- Fills the gap between a drone's tail cone and its removable right tail panel, and holds the panel's electrical socket.
- Datum: the leading edge of the panel's root; x aft, depth inward along the panel.
- Panel root: symmetrical section, chord 163 mm, 19.6 thick. It lies 54 mm from the fuselage axis, tilted up 35 degrees.
- The tail cone is nearly round: half width 47 mm at x = 0 and 31 at x = 163.
- On the chord line pass a spar of 8 mm at x = 103 and a pin of 6 mm at x = 25. Frames inside the fuselage locate both and take all the panel's load.
- Socket: 10 x 5 mm, centred at x = 39, with wires leading inward.
- Outdoors, in sun and dew.
- 150 a year, right side only.

No flight load passes through this piece, so it can be light: printed ASA with two outlines and sparse filling, then painted. Printing suits a shape that is an aerofoil on one face and a saddle on the other. It stands on the flat root face.

From the root the section grows inward, toward 9 mm more at each end and 28 mm thickness at 29 mm depth. The tail cone cuts it off where they meet, with 0.12 mm left for glue. The edge there is kept 1.2 mm blunt, since a feather edge would not print or survive handling. Each side has a trim line of its own, found from its own surface. The cone is fuller than a circle toward its front, so a single line found from the upper surface would hold the underside's edge up to 1.5 mm off it, worst near x = 30, and leave an open slot. The underside's own line lies about 1 mm further in at x = 30, which leaves some 0.5 mm at the edge, as on top.

The spar's hole is 8.3 mm and the pin's slot 7 x 6.3 mm. Both clear the tubes by at least 0.15 mm a side, since locating the panel is the frames' job. The socket's pocket has only 0.1 mm of play a side, and runs right through for the wires.

CAD program (build123d, mm):

```python
"""Right tail fairing."""

import functools
import math
from bisect import bisect
from itertools import accumulate
from build123d import *

Y = Vector(0, 1, 0)
Z = Vector(0, 0, 1)
CUT, KEEP = Mode.SUBTRACT, Mode.INTERSECT
SPAN = 2400
WING_SKIN = 0.65
TAIL_SKIN = 0.75
BOND = 0.12  # glue line under a shell or skin
SEAM = 0.08  # half the glue line between two halves
PAST = 0.25  # a half's body reaches so far past its parting
SKIN_ROOT = 0.2  # a skin ends so far short of its panel's root
SLIP = 0.1  # play in a glued slot, a side
HULL = [(0, 0, 0, 0, 2, 2), (20, 30, 31, 24, 2.1, 2.1), (58, 50, 55, 40, 2.3, 2.2), (111, 66, 75, 53, 2.5, 2.4), (184, 77, 90, 63, 2.7, 2.5),
        (280, 83, 98, 70, 2.9, 2.6), (370, 84, 100, 72, 3, 2.6), (470, 82, 99, 72, 3, 2.6), (617, 72, 87, 67, 2.8, 2.8), (810, 56, 63, 54, 2.5, 2.8),
        (907, 47, 51, 46, 2.3, 2.6), (1070, 31, 31, 31, 2, 2), (1110, 27, 27, 27, 2, 2), (1160, 27, 27, 27, 2, 2)]
DRAFT = 1.5
ROOT_Y, WING_AT, WING_Z, INCIDENCE = 85, 350, 42, 3
THICKNESS, TRAILING_EDGE = 0.12, 1.0
WING_PLAN = dict(chord=236, lead=0.019, trail=-0.0735, span=SPAN / 2 - ROOT_Y, tip=115, tip_cut=130, camber=0.02, flap=(530, 545), hinge_z=1.8, skin=WING_SKIN)
TAIL_FLARE = [(5, 1, 1, 20.5), (12, 4, 3, 23), (20, 7, 6, 26), (29, 9, 9, 28)]
FAIRING_EDGE, FAIRING_ENDS = 1.2, (258, 169)
LATCH_X = 41
CUP_W = 28
CUP_ENDS = (-13, 44)
TAIL_AT, DIHEDRAL, TAIL_ROOT = 907, 35, 54
TAIL_PLAN = dict(chord=163, lead=0.212, trail=0.042, span=305, tip=104, tip_cut=100, camber=0, flap=(15, 236), hinge_z=0, skin=TAIL_SKIN)
TAIL_PIN, TAIL_SPAR = (25, 0), (103, 0)
TAIL_SPAR_TUBE = (8, 6)
PIN_SLOT = (7, 6.3)
TAIL_PLUG = (10, 5)
TAIL_PLUG_AT = (39, 0)
FLAP_CHORD, FLAP_R, FLAP_WALL = 34, 4.6, 0.8  # hinge to trailing edge, nose radius
HINGE_BORE = 3.2
KEY_X = 16
KEY_D = 2
LUG_NOTCH = (4.4, 4.6)
LIP = 3.6
LINK = 52
HORN_T = 1.5
SERVO_OFFSET = -8
BAY_HALF = 25
BAY_Y = (-8, 38)
BAY_Z = (-5.2, 7.2)
COVER_T = 1
BOOM_Y = 380
KEEL_HALF = 12.5
KEEL_FRONT = 27
BULGE_FRONT = 170


def facing(at, way):
    """The place at a point whose z runs along a way."""
    return Location(Plane(Vector(at), z_dir=Vector(way)))


def spot(place, x=0, y=0, z=0):
    return (place * Pos(x, y, z)).position


def heading(place, way):
    return spot(place, *way) - place.position


def block(x, y, z, mode=Mode.ADD, on=Location()):
    """A box between limits."""
    with Locations(on * Pos(sum(x) / 2, sum(y) / 2, sum(z) / 2)):
        Box(abs(x[1] - x[0]), abs(y[1] - y[0]), abs(z[1] - z[0]), mode=mode)


def boss(at, way, d, length, mode=Mode.ADD):
    with Locations(facing(at, way)):
        Cylinder(d / 2, length, align=(Align.CENTER, Align.CENTER, Align.MIN), mode=mode)


def hole(at, way, d, depth):
    boss(at, way, d, depth, CUT)


def pad(x, y, z, radius, mode=Mode.ADD, on=Location()):
    """A box with round upright corners."""
    with BuildSketch(on * Pos(sum(x) / 2, sum(y) / 2, min(z))) as sketch:
        RectangleRounded(abs(x[1] - x[0]), abs(y[1] - y[0]), radius)
    extrude(sketch.sketch, abs(z[1] - z[0]), mode=mode)


def plug_way(size, at, y, play=SLIP):
    """A pocket along y for a connector."""
    block((at[0] - size[0] / 2 - play, at[0] + size[0] / 2 + play), y, (at[1] - size[1] / 2 - play, at[1] + size[1] / 2 + play), CUT)


def edge_of(inside, here, there):
    """Where a test that holds here stops holding on the way there."""
    for _ in range(24):
        middle = (here + there) / 2
        here, there = (middle, there) if inside(middle) else (here, middle)
    return here


def eased(rows, x):
    """The row at x, on curves that pass through the rows and never overshoot them."""
    k = min(max(bisect([r[0] for r in rows], x) - 1, 0), len(rows) - 2)
    rates = [[(v - u) / (b[0] - a[0]) for u, v in zip(a, b)] for a, b in zip(rows, rows[1:])]
    slopes = [rates[0], *([2 * p * q / (p + q) if p * q > 0 else 0 for p, q in zip(a, b)] for a, b in zip(rates, rates[1:])), rates[-1]]
    h = rows[k + 1][0] - rows[k][0]
    t = (x - rows[k][0]) / h
    return [(1 + 2 * t) * (1 - t) ** 2 * a + t * (1 - t) ** 2 * h * p + t * t * (3 - 2 * t) * b + t * t * (t - 1) * h * q
            for a, b, p, q in zip(rows[k], rows[k + 1], slopes[k], slopes[k + 1])][1:]


def steps(start, end, count):
    return [start + (end - start) * k / count for k in range(count + 1)]


def arch_width(half, high, power, rise):
    """Half the width of an arch at a share of its height: 2 is an ellipse, 3 is full. Full arches lean in by the draft."""
    lean = math.tan(math.radians(DRAFT)) * abs(high) * min(2 * (power - 2), 1)
    return (half - lean * rise) * max(1 - rise ** power, 0) ** (1 / power)


def arch(x, half, high, power=2, base=0):
    """Half a section across x, from right to left."""
    rises = [math.sin(t) ** (2 / power) for t in steps(0, math.pi / 2, 150)]
    right = [Vector(x, arch_width(half, high, power, r), base + (high - base) * r) for r in rises]
    run = [0, *accumulate((b - a).length for a, b in zip(right, right[1:]))]
    spots = [(bisect(run, s) - 1, s) for s in steps(0, run[-1], 7)[:-1]]
    points = [right[i] + (right[i + 1] - right[i]) * ((s - run[i]) / (run[i + 1] - run[i])) for i, s in spots]
    points += [Vector(x, 0, high), *(Vector(x, -p.Y, p.Z) for p in points[::-1])]
    lean = (half - arch_width(half, high, power, 0.001)) * 1000
    ways = [Vector(0, -lean, way * high).normalized() * (run[-1] / 7) for way in (1, -1)]
    return Edge.make_spline(points, ways, parameters=list(range(15)), scale=False)


def hull_row(x, side, inset=0):
    """Half width, height and fullness of the back (side 1) or belly (side -1)."""
    rows = [(math.sqrt(r[0]), *r[1:]) for r in HULL]
    before, here, after = (eased(rows, math.sqrt(x + d)) for d in (-0.2, 0, 0.2))
    half, belly, back = (v - inset * math.hypot(1, (b - a) / 0.4) for v, a, b in zip(here[:3], before, after))
    return (half, back, here[4]) if side > 0 else (half, -belly, here[3])


def hull_z(x, y, side, inset=0):
    half, high, power = hull_row(x, side, inset)
    return high * edge_of(lambda rise: arch_width(half, high, power, rise) >= abs(y), 0, 1)


@functools.cache
def hull(side, inset=0):
    """The back or the belly from the nose joint to the tail, as one loft."""
    stations = [s * s for s in steps(6.2, 31.6, 51)] + [1025, 1046, 1063, *range(1076, 1140, 10)]
    arches = [arch(x, *hull_row(x, side, inset), -side * PAST) for x in stations]
    return Solid.make_loft([Wire([a, Edge.make_line(a @ 1, a @ 0)]) for a in arches])


def upright(outline, side):
    """The room over (or under) an outline in plan."""
    return Solid.extrude(Pos(0, 0, side) * outline, Z * side * 120)


SHARES = [t * t for t in steps(0, 1, 14)]
BALL = [(0, 0, 1), *((math.sin(t) * math.cos(a), math.sin(t) * math.sin(a), math.cos(t)) for t in steps(0, math.pi / 2, 9)[1:] for a in steps(0, 2 * math.pi, 12)[1:])]


def foil_height(u, chord, thick, camber, side, edge=TRAILING_EDGE):
    """How far a NACA four-digit section stands over (side 1) or under its chord, at the share u of it."""
    half = 5 * thick * (0.2969 * math.sqrt(u) - 0.126 * u - 0.3516 * u ** 2 + 0.2843 * u ** 3 - 0.1036 * u ** 4)
    return half + side * camber * chord * (1 - ((u - 0.4) / (0.4 if u < 0.4 else 0.6)) ** 2) + edge / 2 * u


def foil_curve(points):
    """From the leading edge, where it stands upright, to the trailing edge."""
    points = [Vector(p) for p in points]
    lift = points[1].Z - points[0].Z
    return Edge.make_spline(points, [Vector(0.03 * abs(lift), 0, lift), points[-1] - points[-2]], parameters=list(range(len(points))), scale=False)


def foil_wire(upper, lower):
    return Wire([upper, Edge.make_line(upper @ 1, lower @ 1), lower])


def foil(chord, thick, camber=0, edge=TRAILING_EDGE):
    """A whole section in the xz plane."""
    return foil_wire(*(foil_curve([(u * chord, 0, side * foil_height(u, chord, thick, camber, side, edge)) for u in SHARES]) for side in (1, -1)))


class Panel:
    """A wing or tail panel: x aft from the root's leading edge, y outward, z up from the chord."""

    def __init__(self, frame, chord, lead, trail, span, tip, tip_cut, camber, flap, hinge_z, skin):
        self.frame, self.chord, self.lead, self.trail, self.span, self.tip, self.tip_cut, self.camber = frame, chord, lead, trail, span, tip, tip_cut, camber
        self.skin = skin
        start, self.flap_length = flap
        # The hinge's frame: y along the hinge from the inner end of the control surface
        self.hinge = Pos(chord + trail * start, start, hinge_z) * Rot(0, 0, -math.degrees(math.atan(trail))) * Pos(-FLAP_CHORD, 0, 0)
        self.flap = self.hinge * Rot(0, math.degrees(math.asin(hinge_z / FLAP_CHORD)), 0)
        # The servo lies just inside the lower skin, a link's length ahead of the hinge
        ahead, middle, behind = (-self.height(*tuple(spot(self.hinge, SERVO_OFFSET - LINK + d, sum(BAY_Y) / 2))[:2], -1) for d in (-BAY_HALF, 0, BAY_HALF))
        drop = hinge_z - (middle - BAY_Z[0] + COVER_T)
        self.link = self.hinge * Rot(0, -math.degrees(math.asin(drop / LINK)), 0)
        axis = self.hinge * Pos(-math.sqrt(LINK ** 2 - drop ** 2), 0, -drop)
        self.servo = axis * Rot(0, math.degrees(math.atan2(ahead - behind, 2 * BAY_HALF)), 0)
        self.arm = axis * Rot(0, math.degrees(math.asin(hinge_z / FLAP_CHORD)), 0)

    def edges(self, y):
        """Leading and trailing edge; the leading edge sweeps round into the tip."""
        into = min(max((y - self.span) / self.tip + 1, 0), 1)
        return self.lead * y + self.tip_cut * (1 - math.sqrt(1 - into ** 2.6)), self.chord + self.trail * y

    def height(self, x, y, side, inset=0):
        if inset:
            return min(self.height(x + dx * inset, y + dy * inset, side) - dz * inset for dx, dy, dz in BALL)
        lead, trail = self.edges(y)
        if not lead < x <= trail + 1e-6 or y > self.span:
            return 0
        return foil_height((x - lead) / (trail - lead), trail - lead, THICKNESS * (trail - lead), self.camber, side)

    def crest(self, y):
        lead, trail = self.edges(y)
        return lead + 0.4 * (trail - lead)

    def curve(self, y, side, inset=0, past=0):
        lead, trail = self.edges(y)
        if inset:
            lead, trail = (edge_of(lambda x: self.height(x, y, side, inset) > 0.03, self.crest(y), end) for end in (lead, trail))
        xs = [lead + u * (trail - lead) for u in SHARES[1:]]
        return foil_curve([(lead, y, -side * past), *((x, y, side * self.height(x, y, side, inset)) for x in xs)])

    def length(self, start, end, inset=0):
        """A length of the straight part, both sides."""
        return Solid.make_loft([foil_wire(self.curve(y, 1, inset), self.curve(y, -1, inset)) for y in (start, end)], True)

    @functools.cache
    def half(self, side, inset=0):
        """The upper or lower half from root to tip."""
        def section(y):
            curve = self.curve(y, side, inset, PAST)
            return Wire([curve, *Wire.make_polygon([curve @ 1, (curve.position_at(1).X, y, -side * PAST), curve @ 0], False).edges()])

        def tip_y(turn):
            return self.span + self.tip * (math.sin(math.radians(turn)) ** (2 / 2.6) - 1)

        last = edge_of(lambda turn: self.height(self.crest(tip_y(turn)), tip_y(turn), side, inset) > 0.4, 40, 85)
        bays = steps(-3 - inset, self.span - self.tip, int(self.span // 130))
        return Solid.make_loft([section(y) for y in bays], True).fuse(Solid.make_loft([section(tip_y(turn)) for turn in steps(0, last, 16)]))


WING = Panel(Pos(WING_AT, ROOT_Y, WING_Z) * Rot(0, INCIDENCE, 0), **WING_PLAN)
TAIL = Panel(Rot(DIHEDRAL, 0, 0) * Pos(TAIL_AT, TAIL_ROOT, 0), **TAIL_PLAN)
BOOM_RIB = BOOM_Y - ROOT_Y


def fairing(panel, flare, length, tubes, plug, plug_at):
    """Blends a panel's root into the fuselage, and holds the socket that the panel plugs into. Its edge on the shell is blunt."""
    rows = [(0, 0, 0, THICKNESS * panel.chord), *flare]

    def stands_off(x, depth, side):
        ahead, behind, thick = eased(rows, depth)
        chord = panel.chord + ahead + behind
        point = spot(panel.frame, x, -depth, side * (foil_height(min((x + ahead) / chord, 1), chord, thick, panel.camber, side) - FAIRING_EDGE))
        return point.Z > hull_z(point.X, point.Y, 1, -BOND)

    with BuildPart() as part:
        add(Solid.make_loft([Pos(-ahead, -depth, 0) * foil(panel.chord + ahead + behind, thick, panel.camber) for depth, ahead, behind, thick in rows]))
        block((length, length + 50), (-50, 1), (-50, 50), CUT)
        add(panel.frame.inverse() * hull(1, -BOND), mode=CUT)
        # Each side is trimmed on its own line; within 3 of the chord the ends meet the fuselage squarely and need no trim
        for side in (1, -1):
            with BuildSketch(mode=Mode.PRIVATE) as waste:
                with BuildLine():
                    edge = Spline(*((x, -edge_of(lambda depth: stands_off(x, depth, side), 0, flare[-1][0])) for x in steps(0, length, 24)))
                    Polyline(edge @ 1, (length, -50), (0, -50), edge @ 0)
                make_face()
            add(upright(Pos(0, 0, 2 * side) * waste.sketch.face(), side), mode=CUT)
        for (x, z), d in tubes:
            hole((x, 1, z), -Y, d, 50)
        plug_way(plug, plug_at, (1, -50))
    return part.part


def pin_slot(y):
    """The slot that a tail panel's pin goes through, from that y of the panel outward."""
    with BuildSketch(Plane.XZ.offset(-y)) as sketch:
        with Locations(TAIL_PIN):
            SlotOverall(*PIN_SLOT)
    return Solid.extrude(sketch.sketch.face(), Y * 60)


@functools.cache
def make_tail_fairing_right():
    with BuildPart() as part:
        add(fairing(TAIL, TAIL_FLARE, FAIRING_ENDS[1], [(TAIL_SPAR, TAIL_SPAR_TUBE[0] + 0.3)], TAIL_PLUG, TAIL_PLUG_AT))
        add(pin_slot(-50), mode=CUT)
    return part.part


def windows(*cuts, mode=CUT):
    """Round-cornered windows in the sketch at hand: x, y, length, width, corner radius."""
    for x, y, length, width, corner in cuts:
        with Locations((x, y)):
            RectangleRounded(length, width, corner, mode=mode)


def plan(place, x, y, radius):
    """A round-cornered rectangle of a panel's plan, lying in the chord plane."""
    with BuildSketch() as sketch:
        with Locations(Pos(place.position.X, place.position.Y) * Rot(0, 0, math.degrees(math.atan2(-heading(place, Y).X, heading(place, Y).Y)))):
            windows((sum(x) / 2, sum(y) / 2, x[1] - x[0], y[1] - y[0], radius), mode=Mode.ADD)
    return sketch.face()


def cup_outline(grow=0):
    half = CUP_W / 2 + grow
    return plan(Pos(LATCH_X, 0), (-half, half), (-half - 4, CUP_ENDS[1] + grow), half - 0.5)


def bulge_outline(grow=0):
    return plan(Pos(0, BOOM_RIB), (BULGE_FRONT - grow, 235), (-KEEL_HALF - grow, KEEL_HALF + grow), 8 + grow)


def skin_openings(panel, side):
    """What the router cuts out of a skin, in plan."""
    cuts = [plan(panel.hinge, (-LIP, FLAP_CHORD + 6), (-HORN_T - 1.2, panel.flap_length + 1.5), 1.5)]
    if side < 0:
        cuts.append(plan(panel.servo, (SERVO_OFFSET - BAY_HALF - 0.9, SERVO_OFFSET + BAY_HALF + 0.9), (BAY_Y[0] - SLIP, BAY_Y[1] + SLIP), 1.5))
    if panel is WING and side > 0:
        cuts += [cup_outline(0.15), bulge_outline(0.15)]
    if panel is WING and side < 0:
        cuts.append(plan(Pos(0, BOOM_RIB), (KEEL_FRONT - 2, 225), (-KEEL_HALF - 0.15, KEEL_HALF + 0.15), 1.5))
    return cuts


@functools.cache
def skin(panel, side):
    with BuildPart() as part:
        add(panel.half(side))
        block((-10, 250), (SKIN_ROOT, panel.span + 1), (side * SEAM, side * 30), KEEP)
        add(panel.half(side, panel.skin), mode=CUT)
        add([upright(Pos(0, 0, -2 * side) * outline, side) for outline in skin_openings(panel, side)], mode=CUT)
    return part.part


def flap_outline(inset=0):
    """Round nose on the hinge, straight flanks to the trailing edge."""
    with BuildSketch() as sketch:
        Circle(FLAP_R)
        turn = math.asin((FLAP_R - TRAILING_EDGE / 2) / FLAP_CHORD)
        x, y = FLAP_R * math.sin(turn), FLAP_R * math.cos(turn)
        Polygon((x, -y), (FLAP_CHORD, -TRAILING_EDGE / 2), (FLAP_CHORD, TRAILING_EDGE / 2), (x, y), align=None)
    return sketch.sketch


@functools.cache
def flap_profile():
    """Three cells, the hinge's bore and a bore for the horn's key."""
    def flank(x):
        return FLAP_R / math.cos(turn) - x * math.tan(turn) - FLAP_WALL

    turn = math.asin((FLAP_R - TRAILING_EDGE / 2) / FLAP_CHORD)
    with BuildSketch() as sketch:
        add(flap_outline())
        with BuildSketch(mode=Mode.PRIVATE) as cells:
            Circle(FLAP_R - FLAP_WALL)
            Rectangle(FLAP_WALL, 10, mode=CUT)
            Rectangle(10, 10, align=(Align.MIN, Align.CENTER), mode=CUT)
            for start, end in ((FLAP_WALL / 2, KEY_X - KEY_D / 2 - FLAP_WALL), (KEY_X + KEY_D / 2 + FLAP_WALL, 27)):
                Polygon((start, -flank(start)), (end, -flank(end)), (end, flank(end)), (start, flank(start)), align=None)
            Circle(HINGE_BORE / 2 + FLAP_WALL, mode=CUT)
        add(cells.sketch, mode=CUT)
        Circle(HINGE_BORE / 2, mode=CUT)
        with Locations((KEY_X, 0)):
            Circle(KEY_D / 2 + 0.05, mode=CUT)
    return sketch.face()


def flap(length, notches=()):
    """Lies along y, like the hinge."""
    with BuildPart() as part:
        extrude(Plane.XZ * flap_profile(), length, dir=Y)
        for y in notches:
            pad((-10, LUG_NOTCH[1]), (y - LUG_NOTCH[0] / 2, y + LUG_NOTCH[0] / 2), (-6, 6), 1.5, CUT)
    return part.part


result = make_tail_fairing_right()
```
